A robot's first axis ends its turn against a sliding dog at the rear of the base. This lid guides the dog and closes the cable box beneath. Positions count from the vertical axis, heights from the lid's seat.

- Seat: four M8 threads, 210 and 266 mm back, 130 to either side. The opening to cover is 292 wide and reaches 287 back. Its sides begin 162 back; between them, the skirt named below covers all within 210 of the axis.
- Dog: its stem is 20 mm wide and 40 long in the sliding direction, 239 back. It slides 42 mm to either side, then 30 more as a buffer yields.
- Load: the drive presses on the dog with 8 kN, 26 above the seat. The buffer answers 27 below it. The lid takes the tipping moment over the dog's 40 mm length.
- A Ø420 skirt turns on the axis, 2 above the seat. A cam sweeps over the lid 17 above the seat, and screw heads must pass under it too.
- Yearly need: 200.

The tipping moment sets the material: 8 kN × 53 mm = 424 N m. Taken as a beam between screws 260 mm apart, a 10 mm lid sees about 300 MPa beside the slot. Mild steel with 235 MPa of yield would bend, so I use 42CrMo4 plate. A much thicker lid would run into the cam: at 10 mm, a low M8 button head ends 14.4 above the seat, 2.6 under it.

The outline is flat, so laser cutting makes it in one step, and powder coat protects it. The slot is 20.5 mm wide for the 20 mm stem. It is 184 long: 40 of dog, twice 42 of travel and twice 30 of buffer stroke. A round cut-out of Ø426 clears the turning skirt by 3 mm. Between it and the slot, 15.7 mm of plate remains at the narrowest place.

The part in CadQuery (millimetres):

```python
"""Stop lid."""

import cadquery as cq

CLEAR = {3: 3.4, 4: 4.5, 5: 5.5, 6: 6.6, 8: 9, 10: 11, 12: 13.5, 16: 17}

BASE_R = 210
NECK_W = 144
LID_TAPS = [(-238 + u, v) for u in (-28, 28) for v in (-130, 130)]
DOG_BUFFER = (50, 50, 10)
DOG_BUFFER_TAP_DEPTH = 32  # the buffers' threads, from 144 to 112 off the middle
SLOPE_TOP_X = -286
BOX_FRONT = -162
LID_T = 10
DOG_X = -239
DOG = (28, 40, 24)
DOG_STEM = 20
DOG_TRAVEL = NECK_W - DOG_BUFFER_TAP_DEPTH - DOG_BUFFER[1] - DOG[1] / 2

end = DOG[1] / 2 + DOG_TRAVEL + 0.6 * DOG_BUFFER[1]  # with the buffers' stroke
slot = (
    cq.Workplane("XY")
    .center(DOG_X, 0)
    .rect(DOG_STEM + 0.5, 2 * end)
    .extrude(LID_T)
    .edges("|Z")
    .fillet(1)
)
holes = (
    cq.Workplane("XY")
    .pushPoints(LID_TAPS)
    .circle(CLEAR[8] / 2)
    .extrude(LID_T)
)
bore = cq.Workplane("XY").circle(BASE_R + 3).extrude(LID_T)

back = SLOPE_TOP_X - 1
result = (
    cq.Workplane("XY")
    .center((back + BOX_FRONT) / 2, 0)
    .rect(BOX_FRONT - back, 2 * (NECK_W + 2))
    .extrude(LID_T)
    .edges("|Z")
    .fillet(2)
    .cut(slot)
    .cut(holes)
    .cut(bore)
)
```
